In a gripper that closes twice a second, a hardened wedge with a flat track 6 mm wide pushes each jaw's arm aside through a roller. The roller is pressed on a needle bearing cup, 6.5 across and 6 wide, centred in a fork 6.3 wide; from the roller's axis, the fork's root lies 7 away, the arm's edge 5, and the axis of the opposite roller 13.49 with the jaws open. It normally carries 311 N at full air pressure, but 622 N when one jaw takes all the thrust; 6,000 a year are required.

Line contact under 622 N decides the material. Over 4.6 mm of bearing width and a radius of 6.5, the peak pressure is √(622/4.6 x 113,000 / (π x 6.5)) = about 870 MPa. That calls for 100Cr6, turned from bar, through hardened and ground outside and in the bearing's seat.

The diameter is 13, about the largest that fits: the two rollers then clear each other by 0.5 with the jaws open. It stands 1.5 proud of the arm's edge, so the wedge meets the roller and not the arm.

At 5 wide, the roller stays on the track and is 1 mm narrower than its cup. The cup's ends meet the fork first, so the ring needs no shims. The seat is bored 0.01 under the cup for a light press, and 3.25 of metal round it keeps the thin cup in shape. Both faces have a recess 0.3 deep, and the edges are chamfered by 0.2.

The part in FreeCAD (millimetres):

```python
"""Roller. Thick hardened ring, recessed on both faces; the origin lies in its middle."""

import FreeCAD as App
import Part
from FreeCAD import Vector

ROLLER_D, ROLLER_W, ROLLER_EDGE = 13, 5, 0.2
ROLLER_RECESS_D, ROLLER_RECESS_DEPTH = 11.2, 0.3
CUP_D = 6.5
CUP_PRESS = 0.01

seat = (CUP_D - CUP_PRESS) / 2
roller = Part.makeCylinder(ROLLER_D / 2, ROLLER_W, Vector(0, 0, -ROLLER_W / 2))
rims = [e for e in roller.Edges if isinstance(e.Curve, Part.Circle)]
roller = roller.makeChamfer(ROLLER_EDGE, rims)

bore = Part.makeCylinder(seat, ROLLER_W + 2, Vector(0, 0, -ROLLER_W / 2 - 1))
roller = roller.cut(bore)
for z in (-ROLLER_W / 2 - 1, ROLLER_W / 2 - ROLLER_RECESS_DEPTH):
    recess = Part.makeCylinder(ROLLER_RECESS_D / 2, ROLLER_RECESS_DEPTH + 1, Vector(0, 0, z))
    roller = roller.cut(recess)

bore_edges = [
    e for e in roller.Edges
    if isinstance(e.Curve, Part.Circle) and abs(e.Curve.Radius - seat) < 1e-4
]
roller = roller.makeChamfer(ROLLER_EDGE, bore_edges)

result = roller
Part.show(result)
```
